One pin in each foot of a rolling toy robot does two jobs. It joins the levelling link to the foot, and it carries the small pawl that stops the foot from rolling back.

Distances from the foot's middle, along the pin:
- two cheeks of the foot's frame, from 6.15 to 6.65 mm on either side, each with a 2.1 mm hole;
- between them the link's hub, with a 2.1 mm bore;
- outside one cheek the pawl, 1 mm thick with a 2.8 mm hole. It drops by its own weight, so nothing may squeeze it.

The link loads the pin with up to 7 N and the pawl with about 3 N. The pin is pushed in from the pawl's side; a hand tool can reach its far end. It works close to the floor, in household dust. 40,000 a year.

The pawl must never be clamped, however hard the pin is fastened. So it gets its own step: 2.6 mm across and 1.3 mm long, for a pawl 1 mm thick. That leaves 0.3 mm sideways and 0.2 mm in the hole, enough for dust and a light pawl. A head 4.4 mm across keeps it on.

The rest is 2 mm wire, which passes both cheeks and the hub. Even with 7 N at mid-span, it would see about 7 × 12.3 / 4 / 0.785 = 27 MPa.

The step is larger than the cheek's hole and stops the pin there. At the far end the wire is pinched flat over 2 mm, to 3.1 mm wide, starting 0.15 mm beyond the cheek. No clip is needed.

Shank, step and head are formed from steel wire in a header, then zinc plated.

The part in FreeCAD (millimetres):

```python
"""Link pin."""

import math
import FreeCAD as App
import Part
from FreeCAD import Vector

LEG_W = 11.3
WIRE_D = 2
HEAD_RATIO, HEAD_HEIGHT = 1.7, 0.35  # of a rivet head, in shank diameters
PINCH_L = 2
END_PLAY = 0.15
LEG_PLAY = (0.5, 0.9)  # round a leg in the foot
CHASSIS_T = 0.5
CHEEK_X = LEG_W / 2 + LEG_PLAY[0]
CHEEK_OUT = CHEEK_X + CHASSIS_T
PAWL_T = 1
PAWL_PIVOT_D = 2.6


def rivet_head(d, z, way):
    """The head on a shank's end at z, pointing up or down."""
    head_d, height = HEAD_RATIO * d, HEAD_HEIGHT * d
    head = Part.makeCylinder(head_d / 2, height, Vector(0, 0, z), Vector(0, 0, way))
    rim = [e for e in head.Edges if abs(e.CenterOfMass.z - (z + way * height)) < 1e-6]
    return head.makeFillet(0.7 * height, rim)


def rod(d, start, end):
    return Part.makeCylinder(d / 2, end - start, Vector(0, 0, start))


def pinched_end(d, z, way):
    """A wire's end beyond z, pinched flat from the side."""
    half, tip = math.pi * d / 4, z + way * PINCH_L
    x, r = -d / 4, d / 2
    bend = r * (1 - math.sqrt(0.5))  # from a corner's sides to the middle of its arc
    a = Vector(x, -half, z)
    b = Vector(x, half, z)
    c = Vector(x, half, tip - way * r)
    d1 = Vector(x, half - r, tip)
    e = Vector(x, -half + r, tip)
    f = Vector(x, -half, tip - way * r)
    outline = Part.Wire([
        Part.LineSegment(a, b).toShape(),
        Part.LineSegment(b, c).toShape(),
        Part.Arc(c, Vector(x, half - bend, tip - way * bend), d1).toShape(),
        Part.LineSegment(d1, e).toShape(),
        Part.Arc(e, Vector(x, -half + bend, tip - way * bend), f).toShape(),
        Part.LineSegment(f, a).toShape(),
    ])
    return Part.Face(outline).extrude(Vector(d / 2, 0, 0))


PIN_END = CHEEK_OUT + END_PLAY
PAWL_SEAT_END = CHEEK_OUT + PAWL_T + 2 * END_PLAY


def make_link_pin():
    """Its shoulder is the pawl's pivot."""
    part = rod(WIRE_D, -PIN_END, CHEEK_OUT)
    part = part.multiFuse([
        rod(PAWL_PIVOT_D, CHEEK_OUT, PAWL_SEAT_END),
        rivet_head(PAWL_PIVOT_D, PAWL_SEAT_END, 1),
        pinched_end(WIRE_D, -PIN_END, -1),
    ])
    return part.removeSplitter()


result = make_link_pin()
Part.show(result)
```
